Where a robot's wrist bends, a fast input shaft passes through the forearm's cheek into a reducer. This part holds the shaft's outer bearing and joins cheek and reducer. Datum: the cheek's outer face; outward is positive.

- Cheek: 6 mm thick, 25 mm bore, clearance holes in line with the reducer's threads.
- Reducer output: face at −6, recess 25 mm wide and 3.5 mm deep, eight M3 threads, 8 mm deep, on a 33 mm circle.
- Bearing: 8 × 19 × 6, from −5 to +1, held both ways.
- Pulley: 11 mm hub from +1, 31 mm flange from +4.5.
- The belt channel is 43 mm wide.
- Loads: 29 N m peak through the joint; belt force about 40 N plus tension; 4,600 rpm.
- Make 1,500 a year.

One 24.98 mm pilot runs through the cheek and 3 mm into the reducer's recess, so both are centred on the bearing. Pilot, bearing seat and circlip groove are turned in one chucking, which keeps them concentric. C45 leaves a sound 2.5 mm wall behind the groove.

The bearing rests against a lip with a 16 mm hole, wide enough for the pulley's hub. A circlip holds it from the inner end, the only side where pliers can reach past that lip.

The flange is 42 mm across, to fit the channel, and 3.6 mm thick, which leaves 0.9 mm to the pulley. Eight countersunk M3 screws pass through it and the cheek into the reducer. Each sees 29 / 0.0165 / 8 = 220 N across it at peak, which the clamped faces take by friction.

The model, in build123d:

```python
"""J5 sleeve. +Z points outward from the forearm's middle plane; the cheek's outer face, the brief's datum, lies at z = 42."""

import math
from dataclasses import dataclass, replace
from types import SimpleNamespace as Sizes
from build123d import *

def polar(radius, angle, centre=(0, 0)):
    return centre[0] + radius * math.cos(math.radians(angle)), centre[1] + radius * math.sin(math.radians(angle))


def ring(diameter, count, first=0, centre=(0, 0)):
    return [polar(diameter / 2, first + 360 * k / count, centre) for k in range(count)]


def rect(u0, u1, v0, v1, radius=0):
    return [(u0, v0, radius), (u1, v0, radius), (u1, v1, radius), (u0, v1, radius)]


PITCH = {3: 0.5, 4: 0.7, 5: 0.8, 6: 1, 8: 1.25, 10: 1.5, 12: 1.75}  # ISO 261, coarse
CLEAR = {3: 3.4, 4: 4.5, 5: 5.5, 6: 6.6, 8: 9, 10: 11}  # ISO 273, medium
SINK = {d: round(2.24 * d, 2) for d in PITCH}  # ISO 10642 heads
DRILL_POINT = 140
LEAD = 0.5  # lead-in chamfer, and the break on machined edges that a hand meets
WAY = {"+X": (1, 0, 0), "-X": (-1, 0, 0), "+Y": (0, 1, 0), "-Y": (0, -1, 0), "+Z": (0, 0, 1), "-Z": (0, 0, -1)}


@dataclass
class Holes:
    """A pattern of like holes. Their mouths look along `face` and lie at `at` on that axis; spots give the other two coordinates."""
    face: str
    at: float
    spots: list
    d: float
    depth: float
    tap: bool = False
    blind: bool = False
    ream: bool = False
    counterbore: tuple = None
    sink: float = 0
    point: float = DRILL_POINT
    run_out: int = 3  # pitches drilled past a blind thread

    @property
    def drill(self):
        return round(self.d - PITCH[self.d], 2) if self.tap else round(self.d - 0.2, 2) if self.ream else self.d

    @property
    def drill_depth(self):
        return self.depth + (self.run_out * PITCH[self.d] if self.tap else 1 if self.ream else 0)

    def mouths(self, sunk=0):
        axis = "XYZ".index(self.face[1])
        return [Vector(*spot[:axis], self.at, *spot[axis:]) - Vector(WAY[self.face]) * sunk for spot in self.spots]

    def seats(self, lift=0):
        """Where the screws' heads bear."""
        sunk = self.counterbore[1] if self.counterbore else 0
        return [Plane(p, z_dir=WAY[self.face]).location for p in self.mouths(sunk - lift)]

    def threads(self):
        return [{"male": False, "d": self.d, "pitch": PITCH[self.d], "from": tuple(a), "to": tuple(b)} for a, b in zip(self.mouths(), self.mouths(self.depth))]


M4 = Sizes(frame=60, length=88, cap=48, cap_length=5, pilot=50, circle=70, screw=4, flange=8.5, shaft=11, shoulder=3, tip=25, rotor=32, seal=52)
M5 = Sizes(frame=40, length=76, cap=36, cap_length=10, pilot=30, circle=46, screw=3, flange=5, shaft=8, shoulder=1, tip=12, rotor=22, seal=0)  # J5 and J6
M4.sockets = M5.sockets = []
R5 = Sizes(ratio=80, case=80, length=20, flange=14, output=48, face=22, cup=43, recess=25, hollow=12, shaft=M5.shaft)
R5.holes = Holes("+Z", R5.flange, ring(73, 6), CLEAR[3], R5.flange)
R5.taps = Holes("+Z", R5.face, ring(33, 8, 22.5), 3, 8, tap=True, blind=True)
FOREARM = Sizes(neck=278, root=337, full=405, root_t=48, root_half=43, half=45.5, side=54, seat=55, floor=42, fork=36, cheek=37, fork_root=558, nose=28, channel=21.5, channel_x=387, wall=5, pad=52)
PULLEY = Sizes(teeth=28, d=26, hub=11, flange=31, foot=43, back=46.5, face=47.5, top=54.5, groove=(1.9, 1.3), tip=0.25, washer=1)
SMALL_BEARING = (8, 19, 6)
SLEEVE = Sizes(d=25, flange=42, top=45.6, lip=16, long=16, short=33, clip=(20, 1))  # clip: DIN 472, groove diameter and thickness
OUTER_BEARING = PULLEY.foot - SMALL_BEARING[2]
SLEEVE_HOLES = Holes("+Z", SLEEVE.top, ring(33, 4, 45), CLEAR[3], SLEEVE.top - FOREARM.floor, sink=SINK[3])
J5_SLEEVE_HOLES = replace(SLEEVE_HOLES, spots=R5.taps.spots)
J5_SHAFT = Sizes(foot=16, pilot=25.5, waist=9.4, collar=34)
GENERATOR_BACK = 1.5
J5_SEAT = FOREARM.fork - R5.face
CUT = Mode.SUBTRACT


def outline(corners):
    """A polygon of (u, v) corners; a third number rounds that corner."""
    with BuildSketch() as sketch:
        points = [c[:2] for c in corners]
        clockwise = sum(a[0] * b[1] - a[1] * b[0] for a, b in zip(points, points[1:] + points[:1])) < 0
        Polygon(*(points[::-1] if clockwise else points), align=None)
        for u, v, radius in (c for c in corners if len(c) > 2 and c[2]):
            fillet(sketch.vertices().sort_by_distance((u, v, 0))[0], radius)
    return sketch.sketch


def turned(profile, plane=Plane.XY, mode=Mode.ADD):
    """Revolves a (radius, z) profile about the plane's normal."""
    section = Plane(plane.origin, x_dir=plane.x_dir, z_dir=-plane.y_dir) * outline(profile)
    return revolve(section.faces(), Axis(plane.origin, plane.z_dir), mode=mode)


def steps(*stages, lead=LEAD, inside=False):
    """Profile through (diameter, from, to) stages along +Z, with every outer corner chamfered."""
    way, points = -1 if inside else 1, []
    for k, (d, z0, z1) in enumerate(stages):
        free = [not 0 <= n < len(stages) or way * (d - stages[n][0]) > 3 * lead for n in (k - 1, k + 1)]
        points += [(d / 2 - way * lead, z0), (d / 2, z0 + lead)] if free[0] and lead else [(d / 2, z0)]
        points += [(d / 2, z1 - lead), (d / 2 - way * lead, z1)] if free[1] and lead else [(d / 2, z1)]
    return points


def round_body(outside, inside=None, plane=Plane.XY, mode=Mode.ADD):
    """Revolves what lies between an outside and an inside profile, both listed along +Z."""
    return turned(outside + (inside or [(0, outside[0][1]), (0, outside[-1][1])])[::-1], plane, mode)


def tube(outer, bore, z0, z1, mode=Mode.ADD):
    return turned(rect(bore / 2, outer / 2, z0, z1), mode=mode)


def hole_profile(h):
    r = h.d / 2
    mouth = h.counterbore[0] / 2 if h.counterbore else r
    points = [(0, 0), (h.sink / 2, 0), (mouth, mouth - h.sink / 2)] if h.sink else [(0, 0), (mouth, 0)]
    if h.counterbore:
        points += [(mouth, -h.counterbore[1]), (r, -h.counterbore[1])]
    points.append((r, -h.depth))
    if not h.blind:
        return points + [(0, -h.depth)]
    if h.drill < h.d:
        points += [(h.drill / 2, -h.depth), (h.drill / 2, -h.drill_depth)]
    return points + [(0, -h.drill_depth - h.drill / 2 / math.tan(math.radians(h.point / 2)))]


def drill(*patterns):
    for holes in patterns:
        with BuildPart(mode=Mode.PRIVATE) as hole:
            turned(hole_profile(holes))
        with Locations(*[Plane(p, z_dir=WAY[holes.face]).location for p in holes.mouths()]):
            add(hole.part, mode=CUT)


def sleeve_blank(*bores):
    s = SLEEVE
    return steps((s.d - 0.02, bores[0][1], FOREARM.floor), (s.flange, FOREARM.floor, s.top)), steps(*bores, lead=0.3, inside=True)


J5_SLEEVE = sleeve_blank((SMALL_BEARING[1], SLEEVE.short, PULLEY.foot), (SLEEVE.lip, PULLEY.foot, SLEEVE.top))
CLIP_ROOM = SLEEVE.clip[1] + 0.1
J5_CLIP_GROOVE = (OUTER_BEARING - CLIP_ROOM, OUTER_BEARING)
J5_HUB_TOP = J5_SHAFT.pilot - J5_SEAT
R5.hub = [(11.5, GENERATOR_BACK, J5_HUB_TOP - 0.3), (9.2, J5_HUB_TOP - 0.3, J5_HUB_TOP)]
blank = J5_SLEEVE
groove = J5_CLIP_GROOVE
holes = J5_SLEEVE_HOLES

with BuildPart() as part:
    round_body(*blank)
    tube(SLEEVE.clip[0], 0, *groove, CUT)
    drill(holes)

result = part.part
```
